A small brushless motor sits on a box at the end of a quadcopter's arm. You design the flat part that closes the box at top and bottom. The datum is the motor's axis, with x along the arm.

- Two clamps stand between top and bottom, held by M3 screws at x ±20, y ±10.5 mm. Each is 5.5 mm thick along x, centred on its screws.
- Motors come in two sizes, with M3 screws on circles of 16, 19 or 25 mm, set at 45° to the arm. Either size must fit without drilling.
- The shaft's end and its clip stick out under the motor and need 8 mm.
- The arm's tube lies 3.5 mm behind the part, and the motor's screw heads must fit in that gap.
- Some owners hang the motor underneath.
- Cable ties hold the motor's wires, and need a way through the part between motor and clamps.
- The motor pulls with 20 N at proof load.
- 16,000 a year; mass at the arm's end hurts most.

Owners may put the motor on either side, so top and bottom are one and the same part. I rout it from 1.6 mm carbon-epoxy sheet, which is stiff for its mass and flat enough to seat a motor.

Three bolt circles would need a crowd of holes that run into each other. Four radial slots at 45° do it instead: 3.2 mm wide, with the screw free to sit anywhere from 8 to 12.5 mm out, which covers circles of 16 to 25 mm. The 8 mm centre hole clears the shaft and its clip, and 2.4 mm of sheet stays between it and the slots.

The outline is a barrel of 47 x 32 mm, drawn in close round the four clamp screws and widest beside the motor. Its corners are rounded to 2.5 mm. Two curved slots, 2.5 mm wide, take the cable ties. The clamps begin 17.25 mm from the motor's axis, so the slots run at a radius of 15.5 mm and end 0.5 mm short of them. At a radius of 17.5 mm they would reach 18.75 mm, and at the middle only 1 mm of the width would stay open, too little for a small tie laid flat across the slot.

CAD program (CadQuery, mm):

```python
"""Motor plate."""

import math

import cadquery as cq

SHEET = 1.6
M3_HOLE = 3.2
BOX_CLAMP = 20  # each side of the rotor axis
CLAMP_PITCH = 21
MOTOR_PLATE_L, MOTOR_PLATE_W = 47, 32
MOTOR_CORNER_X, MOTOR_CORNER_Y, MOTOR_CORNER_R = 22.5, 13, 2.5
MOTOR_CENTRE_D = 8
MOTOR_BOLTS = (16, 25)
TIE_SLOT_AT, TIE_SLOT_W, TIE_SLOT_ARC = 15.5, 2.5, 36  # ends short of the clamps

x, y = MOTOR_CORNER_X, MOTOR_CORNER_Y
near, far = MOTOR_BOLTS
plate = (
    cq.Workplane("XY")
    .moveTo(-x, -y)
    .threePointArc((0, -MOTOR_PLATE_W / 2), (x, -y))
    .threePointArc((MOTOR_PLATE_L / 2, 0), (x, y))
    .threePointArc((0, MOTOR_PLATE_W / 2), (-x, y))
    .threePointArc((-MOTOR_PLATE_L / 2, 0), (-x, -y))
    .close()
    .extrude(SHEET)
    .edges("|Z")
    .fillet(MOTOR_CORNER_R)
)
plate = (
    plate.faces(">Z")
    .workplane(origin=(0, 0, SHEET))
    .rarray(2 * BOX_CLAMP, CLAMP_PITCH, 2, 2)
    .circle(M3_HOLE / 2)
    .cutThruAll()
    # Motor face: room for the shaft's circlip, and four screw slots
    .moveTo(0, 0)
    .circle(MOTOR_CENTRE_D / 2)
    .cutThruAll()
    .moveTo(0, 0)
    .polarArray((near + far) / 4, 45, 360, 4)
    .slot2D((far - near) / 2 + M3_HOLE, M3_HOLE)
    .cutThruAll()
)

# Curved slots for cable ties
inner, outer = TIE_SLOT_AT - TIE_SLOT_W / 2, TIE_SLOT_AT + TIE_SLOT_W / 2
c = math.cos(math.radians(TIE_SLOT_ARC / 2))
s = math.sin(math.radians(TIE_SLOT_ARC / 2))
tie_slot = (
    cq.Workplane("XY")
    .moveTo(inner * c, -inner * s)
    .threePointArc((inner, 0), (inner * c, inner * s))
    .tangentArcPoint((outer * c, outer * s), relative=False)
    .threePointArc((outer, 0), (outer * c, -outer * s))
    .tangentArcPoint((inner * c, -inner * s), relative=False)
    .close()
    .extrude(SHEET)
)

result = plate.cut(tie_slot).cut(tie_slot.mirror("YZ"))
```
